Two solar panels lie on the sloping roof of a pool robot. This part frames them, holds their edges down and lines a slot through which the owner sees the debris. Sizes are in the roof's plane, from amidships, y aft, with the finished surface at 0.
- Recess in the deck: x ±165.3, y −202.3 to 172.3, 3.5 deep, sides leaning 5.5°; front corners R17, rear R25. Outside x ±70 the rear edge slants forward, to y 167.3 at the sides. A tongue of deck, 13.4 to 19.4 wide, enters from the front to y −159.3.
- Panels: 139 × 344 × 2, centred at (±87, −20), undersides 3.5 down.
- Cups under the recess, 6 deep, screwed from below: (±50, 162), (±140, 160), (±82, −197), (±160.5, −108), (±160.5, −19), (±160.5, 70).
- Viewing slot: 26 wide, y −151 to 38, narrowing forward, through a deck 2.5 thick. The deck is cut wider, to take the slot's wall: 31.3 wide and y −153.7 to 40.7 at the recess's floor, 30.8 wide at the underside.
- Black, in full sun, perhaps 40 °C above its assembly temperature. 30,000 a year.

Heat decides this frame. Beside each panel only 8.5 mm of width is left, and such a strip, 369 mm long, grows about 369 × 0.00009 × 40 = 1.3 mm. Held only at its ends it would arch, so three screws at 89 mm pitch hold each strip down.

It is injection moulded in ASA for the sun, 3.5 mm thick to finish level with the deck. Each panel sits in a pocket with 0.3 mm clearance all round, under a lip that laps its edge by 2.5 mm. The panel is 2 mm thick, which leaves 1.5 mm for the lip.

All screws come from below into bosses 6 mm high, so the visible face has none. The slot's wall runs 11 mm down, past the deck's underside at 6 mm, and hides the cut edge. Its top edge has a 1 mm chamfer.

The model, in CadQuery:

```python
"""Surround."""

import math
import cadquery as cq

DRAFT = 1.5
RIB_DRAFT = 0.6
GAP = 0.3  # between neighbouring mouldings
SMALL = 2.9  # ISO 7049 thread-forming screw, A4
PILOT = 2.3
BOSS = 6.2
ROOF_TILT = 4
ROOF_DRAFT = ROOF_TILT + DRAFT
SURROUND = [(7, -159, 4), (10, -202, 8), (165, -202, 17), (165, 167, 25), (70, 172, 600)]
SURROUND_T = 3.5
WINDOW = [(7, -151, 2), (13, -136, 6), (13, 38, 12.9)]
WINDOW_DEPTH, WINDOW_CHAMFER = 11, 1
PANEL_X, PANEL_Y = 87, -20
PANEL_W, PANEL_L, PANEL_T = 139, 344, 2
PANEL_LAP = 2.5  # of the surround over the panel's edge
TAB = (10, 3)  # on the surround, at the front of each panel
STRIP_X, STRIP_Y = 160.5, (-108, -19, 70)  # screws that keep the side strips from arching when they are hot
SURROUND_SCREWS = [(s * x, y) for s in (1, -1) for x, y in ((50, 162), (140, 160), (82, -197), *((STRIP_X, y) for y in STRIP_Y))]
SURROUND_BOSS_H = 6


def slope(degrees):
    return math.tan(math.radians(degrees))


def both(half):
    """A whole outline from its port half."""
    return [*half, *((-x, y, r) for x, y, r in reversed(half))]


def outline(corners, grow=0):
    """A wire through corners (x, y, radius), with its sides moved out by grow."""
    face = cq.Face.makeFromWires(cq.Wire.makePolygon([cq.Vector(x, y, 0) for x, y, _ in corners], close=True))
    for x, y, r in corners:
        corner = min(face.Vertices(), key=lambda v: (v.Center() - cq.Vector(x, y, 0)).Length)
        face = face.fillet2D(r, [corner])
    wire = face.outerWire()
    return wire.offset2D(grow)[0] if grow else wire


def sunk(wire, top, depth, draft=DRAFT):
    """The outline drawn down from the height top, narrowing by the draft."""
    return (
        cq.Workplane("XY")
        .add(wire)
        .toPending()
        .extrude(depth, taper=draft)
        .mirror("XY")
        .translate((0, 0, top))
    )


def turned(corners):
    """The solid that a half section (radius, z) makes about the z axis."""
    return cq.Workplane("XZ").polyline(corners).close().revolve(360, (0, 0, 0), (0, 1, 0))


def peg(d, height, draft=RIB_DRAFT):
    """A round post, d across at the origin; it runs up or down by height and narrows by the draft."""
    return turned([(0, 0), (d / 2, 0), (d / 2 - abs(height) * slope(draft), height), (0, height)])


def pilot(size, depth):
    """The cored hole of a thread-forming screw, with its lead-in; it runs up or down by depth."""
    r, way = PILOT / 2 + 0.05, math.copysign(1, depth)
    return turned([(0, 0), (size / 2 + 0.15, 0), (r, 0.5 * way), (r - abs(depth) * slope(0.5), depth), (0, depth)])


def placed(tool, points, z):
    """Copies of the tool at the points, at height z."""
    return (
        cq.Workplane("XY", origin=(0, 0, z))
        .pushPoints(points)
        .eachpoint(lambda loc: tool.val().moved(loc), True)
    )


def handed(x, y):
    return [(x, y), (-x, y)]


def panel_opening(grow, height):
    """Both panel openings, with their sides moved out by grow, from the underside up."""
    return (
        cq.Workplane("XY", origin=(0, 0, -SURROUND_T))
        .pushPoints(handed(PANEL_X, PANEL_Y))
        .rect(PANEL_W + 2 * grow, PANEL_L + 2 * grow)
        .extrude(height, taper=DRAFT)
    )


def make_surround():
    surround = sunk(outline(both(SURROUND)), 0, SURROUND_T, ROOF_DRAFT)
    surround = surround.union(sunk(outline(both(WINDOW), 2.2), -1, WINDOW_DEPTH - 1, ROOF_DRAFT))
    surround = surround.union(placed(peg(BOSS, -SURROUND_BOSS_H), SURROUND_SCREWS, -SURROUND_T))
    surround = surround.cut(
        placed(pilot(SMALL, SURROUND_BOSS_H + 2), SURROUND_SCREWS, -SURROUND_T - SURROUND_BOSS_H)
    )
    surround = surround.cut(sunk(outline(both(WINDOW), 0.8), 0, WINDOW_DEPTH, ROOF_DRAFT))
    surround = surround.cut(sunk(outline(both(WINDOW), 0.8 + WINDOW_CHAMFER), 0, 1.5 * WINDOW_CHAMFER, 45))
    surround = surround.cut(panel_opening(GAP, PANEL_T))
    surround = surround.cut(panel_opening(-PANEL_LAP, SURROUND_T))
    tabs = (
        cq.Workplane("XY", origin=(0, 0, PANEL_T - SURROUND_T))
        .pushPoints(handed(PANEL_X, PANEL_Y - PANEL_L / 2 + PANEL_LAP))
        .box(*TAB, SURROUND_T - PANEL_T, centered=(True, True, False))
    )
    return surround.union(tabs)


result = make_surround()
```
